The back of a 302 g toy robot rolls on two small idle wheels. The need is 400,000 wheels a year.

- Axis: a fixed 2 mm steel pin, 5 mm above the floor.
- Housing: a slot 4.6 mm wide and 10.9 mm long, centred on the pin, open at the bottom.
- Load: 0.6 N on each wheel, and knocks when the toy is dropped.
- Speed: up to 0.22 m/s on hard indoor floors, which is about 420 rpm.
- The wheel must turn freely with no grease, and its rim must not rub on the slot's sides.
- The price allows no separate bush or tyre.

With the pin 5 mm above the floor, the wheel is 10 mm across. A load of 0.6 N asks for little strength, so the choice falls on a cheap plastic that runs dry on steel and doesn't crack when dropped: polypropylene, moulded in one piece with its bearing.

The 2.2 mm bore is as long as the hub, 4 mm, which leaves 0.6 mm of side play in the slot. The hub stands 0.3 mm proud of the rim on each side. If the wheel drifts over, the small hub face touches first and the rim stays clear.

Between hub and rim the web is 1.4 mm thick. That saves material and keeps the sections even, so the tread moulds round. The tread is highest in the middle and falls by 0.05 mm to each side, which lets the tool part there and release both halves.

CAD program (CadQuery, mm):

```python
"""Trailing wheel, drawn lying flat: the pin's axis is Z, and the origin is the middle of the wheel, not the floor."""

import cadquery as cq

RUN_BORE = 2.2
THRUST_BOSS = 0.3
TRAIL_D = 10
TRAIL_WIDE = 4

r, web, side = TRAIL_D / 2, 0.7, TRAIL_WIDE / 2 - THRUST_BOSS
half = [(2.1, TRAIL_WIDE / 2), (2.2, web), (r - 1.4, web), (r - 1.3, side), (r - 0.4, side), (r - 0.05, side - 0.4)]

# A through bore on the axis, with a lead-in at both ends.
lead = 0.2
bore = [
    (RUN_BORE / 2 + lead, -TRAIL_WIDE / 2),
    (RUN_BORE / 2, -TRAIL_WIDE / 2 + lead),
    (RUN_BORE / 2, TRAIL_WIDE / 2 - lead),
    (RUN_BORE / 2 + lead, TRAIL_WIDE / 2),
]

wheel = (
    cq.Workplane("XZ")
    .polyline([*half, (r, 0), *((x, -z) for x, z in reversed(half)), *bore])
    .close()
    .revolve(360, (0, 0), (0, 1))
)

result = wheel
```
